A resin tank's shell is 300 mm across outside, and a loose flange ring, 300.4 mm in its bore, has to be welded round it with its underside 5.5 mm below the shell's upper end. This piece gives the flange a shoulder to rest on, so that it sits level and at the right height. When the lid is closed, its four bolts press the flange down with up to 12 kN. The bolts' lugs reach up to 34 mm below the shell's end, and the bolts stand 13 mm outside the shell. Resin and solvent run down the outside. One per machine.

The shoulder has to be level all the way round, so it is a closed hoop: a strip of 304 laser-cut straight and rolled to 300 mm inside. Closed beforehand, it would have no play to go over the 300 mm shell, so it is clamped tight round the shell and its seam is welded there. 304 stands the resin and solvent that run down it without a coating.

The strip is 2 mm thick. The flange's bore takes 0.2 mm of that, so 1.8 mm of edge carries it. 12 kN over that ring of 1,709 mm² is 7 MPa. A 2 mm fillet weld along the hoop's lower edge passes the load on to the shell: its throat of 1.4 mm over 942 mm makes 1,319 mm², which bears 9 MPa.

Between the flange and the lugs there are 28.5 mm. The hoop is 20 mm high, which leaves 8.5 mm above the lugs for the torch. Standing out only 2 mm, it stays 11 mm clear of the bolts.

Its upper edge is the one that matters. Cut straight by the laser, it holds the flange level if the hoop itself is level: before the seam is welded, this edge is set 5.5 mm below the shell's end all the way round, as the seam shrinks the hoop onto the shell and it can't be shifted afterwards.

The model, in build123d:

```python
"""Band A. z = 0 is the hoop's lower edge, 25.5 mm below the shell's upper end; z points up."""

from dataclasses import dataclass
from build123d import *

UP, DOWN, RIGHT, LEFT, BACK, FRONT = (Vector(v) for v in ((0, 0, 1), (0, 0, -1), (1, 0, 0), (-1, 0, 0), (0, 1, 0), (0, -1, 0)))
CUT = Mode.SUBTRACT


def pair(half, middle=0):
    return (middle - half, middle + half)


def at(point, way=UP, x=None):
    """The place whose z axis points along way."""
    return Location(Plane(origin=point, z_dir=way, x_dir=x or (BACK if abs(way.X) > 0.9 else RIGHT)))


BASE_Z, TABLE_Z = 110, 780
SHEET = 1.5
TUBE = 40
SILL_Z = BASE_Z + TUBE
GASKET_GROOVE = (2.5, 9)
BAND_T, BAND_H = 2, 20
SWING_OUT = 17
SWING_Z = 55


@dataclass
class Tank:
    name: str
    x: float
    y: float
    r: float
    ports: dict
    hose_hole: tuple
    air_turn: float  # the way that its air elbow points
    air_way: tuple = ()  # where its air hose lies

    @property
    def place(self):
        return Pos(self.x, self.y, TABLE_Z)

    @property
    def gasket(self):
        return 2 * (self.r + GASKET_GROOVE[0])

    @property
    def feet(self):
        return [Rot(0, 0, a) * Pos(self.r, 0, 0) for a in (0, 180, 90, 270)]

    @property
    def swings(self):
        return [Rot(0, 0, a) * Pos(self.r + SWING_OUT, 0, SWING_Z) for a in range(38, 360, 90)]

    @property
    def pump(self):
        """Its inlet lies plumb under the tank's outlet."""
        return Pos(self.x - PUMP_HALF - PUMP_PORT, self.y, SILL_Z + SHEET)


TANK_A = Tank("A", 1274, 484, 150, {"fill": (27, 115), "vent": (112, 36), "relief": (60, -95), "air": (-95, 60), "float": (-80, -70)}, (1150, 740), 200)
PUMP_HALF = 39
PUMP_PORT = 45


def span(size):
    return tuple(sorted(size)) if isinstance(size, tuple) else pair(size / 2)


def rods(d, points, way, reach, mode=Mode.ADD):
    """A cylinder at each point, over reach along way."""
    low, high = span(reach)
    with Locations(*(at(Vector(p) + way * ((low + high) / 2), way) for p in points)):
        Cylinder(d / 2, high - low, mode=mode)


def disc(d, z, mode=Mode.ADD):
    rods(d, [(0, 0, 0)], UP, z, mode)


tank = TANK_A

with BuildPart() as band:
    disc(2 * (tank.r + BAND_T), (0, BAND_H))
    disc(2 * tank.r, (0, BAND_H), CUT)

result = band.part
```
